- Offsets the heavy lenses in a tilting camera head, so that its small motor needn't hold them up.
- Datum: the tilt axis, at the head's middle.
- Wanted: a backward moment of 35 N mm, within 2, with the head level.
- Room: from 36 to 55.5 mm behind the axis, centred 10 mm below it, and 40 mm across the head. The motor lies in front and the curved wall behind.
- Two ribs of the casting, each 4 mm thick, 22 mm high and centred 12 mm off the middle, run from the back wall to 46 mm behind the axis. Seats to suit it will be cast in them, open to the front so that the die's core draws.
- It must not shift or rust in damp air. 60 a year.

The room is short and low, so the part needs a dense metal in a shape that two open seats can hold. A round bar lying across the head suits both.

At 18 mm across and 36 mm long in brass it weighs 9.16 cm³ x 8.5 = 78 g. With its centre 46 mm behind the axis, that gives 0.078 x 9.81 x 46 = 35 N mm. Aluminium would need a bar over 110 mm long for the same moment.

The bar spans 37 to 55 mm behind the axis, so it clears motor and wall, and both ribs cradle its back half well inside its ends. They don't close round it, so the bond alone keeps it from coming out forward. It has no holes or threads: it is laid in from the front and bonded into the ribs. Bright drawn bar is already round and smooth enough, so it is only sawn and faced at both ends. Brass needs no coating.

The model, in build123d:

```python
"""Balance weight.

z runs along the bar, across the head; the origin is the bar's middle, 46 mm behind the tilt axis and 10 mm below it.
"""

import math
from typing import NamedTuple
from build123d import *

POINT = 140  # drill point
CENTRE = [(0, 0)]


class Turned(NamedTuple):
    """A turned shape: (diameter, z) points outside and inside, (diameter, from, to) grooves, and the lead-in on its edges."""
    outside: list
    inside: list = ()
    grooves: list = ()
    inner_grooves: list = ()
    lead: float = 0.5


def steps(z, *lands):
    """Profile points from z on, through (diameter, up to z) lands."""
    points = []
    for d, end in lands:
        points += [(d, z), (d, end)]
        z = end
    return points


WEIGHT_D = 18
WEIGHT_L = 36
WEIGHT = Turned(steps(-WEIGHT_L / 2, (WEIGHT_D, WEIGHT_L / 2)))


def boss(d, low, high, at=CENTRE, plane=Plane.XY, mode=Mode.ADD):
    with Locations(*[Location(plane) * Pos(x, y, (low + high) / 2) for x, y in at]):
        Cylinder(d / 2, abs(high - low), mode=mode)


def bore(d, low, high, at=CENTRE, plane=Plane.XY):
    boss(d, low, high, at, plane, Mode.SUBTRACT)


def outline_of(points, plane=Plane.XY, r=0, inset=0):
    """A polygon, set in by inset and with its corners rounded."""
    if sum(a[0] * b[1] - b[0] * a[1] for a, b in zip(points, points[1:] + points[:1])) < 0:
        points = points[::-1]
    with BuildSketch(plane) as outline:
        Polygon(*points, align=None)
        if inset:
            offset(amount=-inset, kind=Kind.INTERSECTION)
        if r:
            fillet(outline.vertices(), r)
    return outline.sketch


def contour(shape):
    """The half section of a turned shape as (diameter, z) points, with a lead-in on each square outer edge."""
    inside = shape.inside or [(0, shape.outside[0][1]), (0, shape.outside[-1][1])]
    points = list(shape.outside) + list(inside)[::-1]
    points = [p for p, q in zip(points, points[1:] + points[:1]) if p != q]
    result = []
    for before, (d, z), after in zip(points[-1:] + points[:-1], points, points[1:] + points[:1]):
        a, b = Vector((before[0] - d) / 2, before[1] - z), Vector((after[0] - d) / 2, after[1] - z)
        square_edge = d > 0 and abs(a.dot(b)) < 1e-6 and a.cross(b).Z < 0
        if square_edge and min(a.length, b.length) > 2.4 * shape.lead:
            result += [(d + 2 * shape.lead * v.X, z + shape.lead * v.Y) for v in (a.normalized(), b.normalized())]
        else:
            result.append((d, z))
    return result


def turn(shape, mode=Mode.ADD):
    revolve(outline_of([(d / 2, z) for d, z in contour(shape)], Plane.XZ), Axis.Z, mode=mode)
    for d, low, high in shape.grooves:
        revolve(outline_of([(d / 2, low), (d, low), (d, high), (d / 2, high)], Plane.XZ), Axis.Z, mode=Mode.SUBTRACT)
    for d, low, high in shape.inner_grooves:
        bore(d, low, high)


def drill(*patterns):
    for holes in patterns:
        r, tip = holes.d / 2, holes.drill / 2
        mouth = [(holes.sink / 2, 0.3), (holes.sink / 2, 0), (r, r - holes.sink / 2)] if holes.sink else [(r, 0.3)]
        if holes.head:
            mouth = [(holes.head[0] / 2, 0.3), (holes.head[0] / 2, -holes.head[1]), (r, -holes.head[1])]
        end = [(r, -holes.depth - 0.3), (0, -holes.depth - 0.3)]
        if holes.blind:
            end = [(r, -holes.depth)] + [(tip, -holes.depth), (tip, -holes.drill_depth)] * holes.tap
            end += [(0, -holes.drill_depth - tip / math.tan(math.radians(POINT / 2)))]
        with BuildPart(mode=Mode.PRIVATE) as hole:
            revolve(outline_of([(0, 0.3)] + mouth + end, Plane.XZ), Axis.Z)
        add([Location(holes.face) * Pos(x, y) * hole.part for x, y in holes.at], mode=Mode.SUBTRACT)


shape = WEIGHT
holes = ()

with BuildPart() as piece:
    turn(shape)
    drill(*holes)

result = piece.part
```
